This pin locks a switch's hand lever at either end of its swing, and a man pulling the knob with 250 N loads it across with 1.9 kN. Along its axis, from the inner face of the lever's plate, it passes that plate (0 to 3 mm, hole 9 mm), a fixed cheek (3.5 to 6.5 mm, hole 8.2 mm) and a barrel bored 8.2 mm as far as 22.5 mm, whose floor has a 5.2 mm hole and ends at 24.5 mm; a spring 7.9 mm outside, of 0.7 mm wire and 13.5 mm long when locked, pushes it in from that floor. Outside it carries a 3 mm finger pull and a knob tapped M5, 9 mm deep, and pulling it must free the plate but not take the pin out of the cheek; 600 are needed a year.

The lock is a pin in shear: 1.9 kN on 8 mm is 37 MPa, easy for C45, which also resists wear at the edge of the hole. I keep the nose at the size of the bright bar, so only the thinner part is turned.

The nose is 9 mm long, and its shoulder is the spring's seat. Behind it, a 6 mm neck guides the spring from inside and ends 17.5 mm from the tip. That second shoulder meets the barrel's floor after 5 mm of pull. The tip is then 2 mm clear of the lever's plate and still 1.5 mm inside the cheek, and the spring can't be crushed solid.

The stem is M5 and brings the length to 49 mm, enough for a stop nut, the finger pull, two more nuts and the knob. It is slender, so it gets a small centre hole for the tailstock. Zinc plating finishes it.

CAD program (CadQuery, mm):

```python
"""Lock pin. The neck's shoulder ends the pull on the barrel's floor; the stem is M5."""

import math
import cadquery as cq

EDGE = 0.5
PIN_D = 8
LOCK_TRAVEL = 5
LOCK_NOSE_L, LOCK_NECK_D, LOCK_STEM_D, LOCK_L, LOCK_CENTRE_HOLE = 9, 6, 5, 49, 1.5
LOCK_SPRING = {"wire": 0.7, "outer": 7.9, "active_coils": 6, "free_length": 22, "fitted_length": 13.5}


def centre_hole(d):
    """60 degrees, for the tailstock, in an end face that looks up."""
    depth = d / 2 / math.tan(math.radians(30))
    return (
        cq.Workplane("XZ")
        .polyline([(0, 0), (d / 2, 0), (0, -depth)])
        .close()
        .revolve(360, (0, 0, 0), (0, 1, 0))
    )


neck_l = LOCK_SPRING["fitted_length"] - LOCK_TRAVEL

pin = (
    cq.Workplane("XY")
    .circle(PIN_D / 2)
    .extrude(LOCK_NOSE_L)
    .faces(">Z")
    .workplane()
    .circle(LOCK_NECK_D / 2)
    .extrude(neck_l)
    .faces(">Z")
    .workplane()
    .circle(LOCK_STEM_D / 2)
    .extrude(LOCK_L - LOCK_NOSE_L - neck_l)
    .faces("<Z or >Z")
    .edges()
    .chamfer(EDGE)
    .cut(centre_hole(LOCK_CENTRE_HOLE).translate((0, 0, LOCK_L)))
)

result = pin
```
